Motor leads enter the sawn ends of a camera drone's laminate tubes and must not chafe there as the rotors shake them; this piece guards one end, and 480 are needed a year. The tube is an octagon 20 wide and 24 high outside with 5 mm corners and a 1.5 mm wall, and a cap over its end, 20.6 by 24.6 mm inside, leaves 1 mm beyond the sawn face and holds the piece in. Measured from the tube's axis, six 2.2 mm leads turn in at 5 mm above and below it, spaced 2.4 mm apart, and a 1.8 mm lead enters along the axis. The six come from the motors 3 mm beyond the sawn face and bend into the tube with a radius of 7.3 mm, all measured to their middles.

Only the leads' rubbing loads this piece, so printed PETG is enough: smooth against the leads' insulation, and simple to make in an octagon.

A 1 mm flange covers the sawn face, follows the tube's outline and fills the space under the cap, so nothing else need hold it. A spigot goes 5 mm into the tube. It is 16.6 by 20.6 mm, 0.2 mm clear of the bore on every side, with a 0.3 mm chamfer to start it.

The wall is 1 mm, which leaves an opening of 14.6 by 18.6 mm. Where they run straight, the outermost leads reach 3.5 mm sideways and 6.1 mm up or down, so they pass freely. The mouth, where they bend, has a 0.5 mm chamfer in place of a sharp edge. There they reach 9.1 mm up or down at the flange's outer face, and the chamfer opens the mouth to 9.8 mm from the axis. Across the bend that leaves only about 0.35 mm, so shaken leads may touch the chamfer. As printed, its edges could chafe them: both must be rubbed round and smooth with fine abrasive paper before the piece goes in.

It prints standing on its flange, without supports, in 0.1 mm layers.

The model, in CadQuery:

```python
"""Boom bush. Covers the boom's sawn end at y = 0, where the motors' leads go in"""

import math
import cadquery as cq

TUBE = (20, 24, 5)  # octagon: width, height, corner
TUBE_WALL = 1.5
LEAD_IN = 0.5
PRINT_PLAY = 0.2  # round the printed spigot, in the tube's bore
BUSH_FLANGE, BUSH_WALL, BUSH_SPIGOT = 1, 1, 5


def octagon(grow=0):
    """Corners of the tubes' section, with every face moved out by grow."""
    x, y, corner = TUBE[0] / 2 + grow, TUBE[1] / 2 + grow, TUBE[2] + grow * (2 - math.sqrt(2))
    return [(x, corner - y), (x, y - corner), (x - corner, y), (corner - x, y), (-x, y - corner), (-x, corner - y), (corner - x, -y), (x - corner, -y)]


bush = (
    cq.Workplane("XZ")
    .polyline(octagon()).close()
    .extrude(-BUSH_FLANGE)
    .polyline(octagon(-TUBE_WALL - PRINT_PLAY)).close()
    .extrude(BUSH_SPIGOT)
    .faces("<Y").edges().chamfer(0.3)
)
bore = (
    cq.Workplane("XZ")
    .polyline(octagon(-TUBE_WALL - PRINT_PLAY - BUSH_WALL)).close()
    .extrude(BUSH_SPIGOT, both=True)
)
bush = bush.cut(bore)
bush = bush.newObject(bush.faces(">Y").val().innerWires()[0].Edges()).chamfer(LEAD_IN)

result = bush
```
